A cleaning drone lands on two level skids of carbon tube, 16 mm outside with a wall of 1 mm. Each tube end needs something soft that meets the ground: wet paving, gravel or a van floor.

With hose and lance the aircraft weighs 87 N, and in a poor landing one end may take all of it first. The cut tube end must not touch the ground or let water in. The part has to stay on when the skid is dragged, yet come off by hand when it is worn, without tools. It lives outdoors in sun, rain and moss treatment. We use 240 a year, all alike. At least 100 mm of each tube end is free.

Sun, rain and treatment point to EPDM. At 240 identical pieces a year, a simple compression mould is worth having.

The foot is a closed cap, 29 mm across and 31 long. Its bore is 15.6 mm for a 16 mm tube, so the rubber grips by its own stretch over 26 mm and needs no glue or screw. A small lead-in starts it on the tube. The closed end is 5 mm thick and covers the cut edge.

Outside are four rounded ribs, 6.4 mm wide, with grooves 2.5 mm deep between them. The ribs meet the ground first and can bulge into the grooves, which softens the touch. Even in the grooves 4.2 mm of rubber is left round the tube. As the ribs run all round, the foot works in any position.

The mould parts in a plane through the axis, so the grooves release. A core drawn out endwise forms the bore.

CAD program (build123d, mm):

```python
"""Foot."""

from math import radians, tan
from build123d import *

DRILL_POINT = 140
FOOT_D, FOOT_L, FOOT_RIBS, FOOT_END = 29, 31, 4, 5
SKID_D = 16


def rod(at, along, d, length, mode=Mode.ADD):
    add(Solid.make_cylinder(d / 2, length, Plane(at, z_dir=along)), mode=mode)


def hole(at, along, d, depth, point=False, lead_in=0):
    rod(at, along, d, depth, Mode.SUBTRACT)
    if point:
        tip = Plane(Vector(at) + Vector(along) * depth, z_dir=along)
        add(Solid.make_cone(d / 2, 0, d / 2 / tan(radians(DRILL_POINT / 2)), tip), mode=Mode.SUBTRACT)
    if lead_in:
        add(Solid.make_cone(d / 2 + lead_in, d / 2, lead_in, Plane(at, z_dir=along)), mode=Mode.SUBTRACT)


UP = (0, 0, 1)

r, pitch, groove = FOOT_D / 2, FOOT_L / FOOT_RIBS, 1.8
with BuildPart() as foot:
    with BuildSketch(Plane.XZ) as section:
        Rectangle(r - 2.5, FOOT_L - 1, align=(Align.MIN, Align.MIN))
        for k in range(FOOT_RIBS):
            with Locations((0, k * (pitch + groove / FOOT_RIBS))):
                Rectangle(r, pitch - groove + groove / FOOT_RIBS, align=(Align.MIN, Align.MIN))
        fillet(section.vertices().group_by(Axis.X)[-1], 2.4)
    revolve(axis=Axis.Z)
    hole((0, 0, 0), UP, SKID_D - 0.4, FOOT_L - FOOT_END, lead_in=0.6)

result = foot.part
```
